- A side wall of a refuse bin that slides as a drawer; exhibition visitors should see the bag through it.
- Datum: top of the bin's floor flap, when shut.
- Behind the wall, on the outside: four horizontal 20 mm slotted bars with axes 37, 232, 317 and 457 mm above the datum.
- End walls: their inner faces are 437 mm apart, and this wall fits between them.
- Fixed beams pass over the bin at 479 mm.
- No rigid edge may come within 25 mm of the moving flap, for fingers' sake; a separate rubber skirt closes that gap.
- Up to 400 N of bagged waste on a floor of 437 x 386 mm.
- Wet waste and washing. Six a year.

Clear and tough points to polycarbonate. A flat sheet is enough, because the bars behind it carry the push.

The worst pressure, if the waste flowed like water, is 400 / (437 x 386) = 0.0024 MPa at the floor. Over the widest gap between bars, 175 mm, that bends a 2 mm sheet to about 14 MPa, a quarter of what PC bears.

The sheet is 436.4 long, so it has 0.3 to spare at each end wall. It stands 448 high. Its lower edge is 27 above the flap, outside the finger limit, and its top is at 475, which leaves 4 mm under the fixed beams.

Four 4.5 mm holes, 300 apart, face the lowest and the highest bar. M4 screws with washers go into nuts in the slots there, so the wall can be changed when it is scratched. With its holes symmetrical, one piece serves left and right.

The part in build123d (millimetres):

```python
"""Bin side, drawn lying flat: y points up the wall from its lower edge, which is 27 above the datum, and z points into the bin. Heights in the constants are above the ground, where the datum is at 533."""

from build123d import *

FRAME, CAGE = 30, 20
FRAME_Y = 243
BEAM_Z = 750
BEAM_SLOTS = (BEAM_Z - FRAME / 2, BEAM_Z + FRAME / 2)
SLIDE_DEEP = 12.7
CAGE_X = (-195, 266)
CAGE_Y = FRAME_Y - FRAME / 2 - SLIDE_DEEP - CAGE / 2
RACK_Z = 850
SIDE_BARS, CROSS_BARS = (570, BEAM_SLOTS[1], RACK_Z, 990), (590, 963)
BIN_T, BIN_LOW, BIN_TOP, BIN_SCREW, POST_SCREWS = 2, 560, 1008, 150, (620, 720, 920)  # 437 x 386 x 475 inside: 80 litres
BIN_L = CAGE_X[1] - CAGE_X[0] - CAGE
STANDING = (Align.CENTER, Align.CENTER, Align.MIN)
CLEAR = {3: 3.4, 4: 4.5, 5: 5.5, 6: 6.6, 8: 9}


def pegs(points, d, z0, z1, mode=Mode.ADD):
    """Round bosses along z in the part that is being built."""
    with Locations(*[(x, y, min(z0, z1)) for x, y in points]):
        Cylinder(d / 2, abs(z1 - z0), align=STANDING, mode=mode)


def holes(points, d, z0, z1):
    pegs(points, d, z0, z1, Mode.SUBTRACT)


WALL_HOLES = {"side": [(s * BIN_SCREW, z) for s in (-1, 1) for z in (SIDE_BARS[0], SIDE_BARS[-1])],
              "rear": [(s * BIN_SCREW, z) for s in (-1, 1) for z in CROSS_BARS] + [(s * CAGE_Y, z) for s in (-1, 1) for z in POST_SCREWS],
              "front": [(s * BIN_SCREW, CROSS_BARS[1]) for s in (-1, 1)] + [(s * CAGE_Y, z) for s in (-1, 0, 1) for z in POST_SCREWS]}
SIDE_WALL_L, WALL_H = BIN_L - 2 * BIN_T - 0.6, BIN_TOP - BIN_LOW


def wall_holes(kind):
    holes([(x, z - BIN_LOW) for x, z in WALL_HOLES[kind]], CLEAR[4], 0, BIN_T)


with BuildPart() as wall:
    Box(SIDE_WALL_L, WALL_H, BIN_T, align=(Align.CENTER, Align.MIN, Align.MIN))
    wall_holes("side")

result = wall.part
```
